- Locks a tonearm's height once it has been set; worked with the fingers, without tools.
- Datum: axis of the arm's upright pillar, stainless steel, 19.96 mm in diameter and lightly greased.
- The pillar slides in an aluminium mount, 32 mm outside, with a radial M4 hole through its 6 mm wall.
- Outside the mount, the base lies 17 mm below the screw's axis.
- The pillar and arm weigh about 5 N; the setting should also resist a careless push of 15 N.
- Loosened a few times a year, and it must not mar the pillar badly.
- Living room; 200 a year.

Fingers give about 0.1 N m on a 10 mm knob. In an M4 thread that is roughly 0.1 / (0.2 x 0.004) = 125 N of clamping force. The pillar is gripped between the screw and the opposite wall, so even at a friction of 0.1 it holds 2 x 0.1 x 125 = 25 N, more than the 20 N asked.

The screw is one turned piece of stainless 303. Its thread is 8 mm long, enough to pass the 6 mm wall, and ends in a flat 3 mm face. On the round pillar this bears along a 3 mm line, not over its whole area: at 125 N the peak pressure is about 375 MPa, just under the 400 MPa or so at which soft 303 begins to yield, so a faint line may show, but no deep dent. A 3 mm neck lets the threading tool run out before the knob.

The knurled knob is 5 mm long. It starts 3.5 mm outside the mount when the screw is tight, so it never bottoms, and its 5 mm radius leaves 12 mm above the base.

The part in CadQuery (millimetres):

```python
"""Lock screw.

The origin is the centre of the tip, which bears on the pillar 9.98 mm from the pillar's axis.
z runs along the screw, radially outward from the pillar to the knob.
"""

import cadquery as cq

LOCK_THREAD, KNOB_D, KNOB_Z = 8, 10, (9.5, 14.5)

knob = (
    cq.Workplane("XY", origin=(0, 0, KNOB_Z[0]))
    .circle(KNOB_D / 2)
    .extrude(KNOB_Z[1] - KNOB_Z[0])
    .edges("%CIRCLE")
    .chamfer(0.4)
)

# M4 thumb screw, knurled
screw = (
    cq.Workplane("XY")
    .circle(4 / 2)
    .extrude(LOCK_THREAD)
    .faces("<Z")
    .edges()
    .chamfer(0.5)
    .faces(">Z")
    .workplane()
    .circle(3 / 2)
    .extrude(KNOB_Z[0] - LOCK_THREAD)
    .union(knob)
)

result = screw
```
